The side panels of a wheeled vehicle reach below its deck as a thin skirt. Each skirt needs a screw point near each of its two ends.

- The part is welded under the deck's edge, which is 328 mm from the vehicle's centreline.
- The skirt's inner face is 328.8 mm from the centreline, and its lower edge 32 mm below the deck's underside.
- An M4 × 6 screw passes through 1.2 mm of skirt, 17 mm below the deck's underside and 21 mm from the skirt's end.
- The part may not show beyond the skirt's end.
- It should back the thin sheet against knocks.
- One design serves both ends and both sides; 240 a year.

One flat strip, 120 × 42 × 4.76 mm, laser-cut from S235, hangs from the deck with its outer face against the skirt. Its thickness gives the M4 screw nearly seven turns, about all that a 6 mm screw can use behind the sheet.

The hole is 20 mm from one end of the strip. That end therefore stops 1 mm inside the skirt's end, while the rest runs inward and gives a long seam under the deck. Because the piece is flat, it can be turned over, and one shape fits all four places.

At 42 mm deep it reaches 10 mm below the skirt, so the sheet's lower edge is backed where the strip stands. A 76 × 20 mm slot behind the skirt removes more than a quarter of the weight. The thread is cut on the welded hull, after the heat has done its work.

The model, in CadQuery:

```python
"""Skirt strip, drawn lying flat: y is up, from the deck's underside. DECK_Z and SKIRT_SCREW_Z are heights above the floor."""

import cadquery as cq

STRIP_T = 4.76
PANEL_SCREW = 4
DECK_Z = 342
SKIRT_SCREW_Z = 325
SKIRT_STRIP_L, SKIRT_STRIP_H, SKIRT_STRIP_HOLE = 120, 42, -40

strip = (
    cq.Workplane("XY")
    .box(SKIRT_STRIP_L, SKIRT_STRIP_H, STRIP_T, centered=(True, False, False))
    .translate((0, -SKIRT_STRIP_H, 0))
    .faces(">Z")
    .workplane(origin=(0, 0, 0))
    .pushPoints([(SKIRT_STRIP_HOLE, SKIRT_SCREW_Z - DECK_Z)])
    .hole(PANEL_SCREW)
    .pushPoints([(12, SKIRT_SCREW_Z - DECK_Z)])
    .slot2D(76, 20)  # behind the skirt
    .cutThruAll()
)

result = strip
```
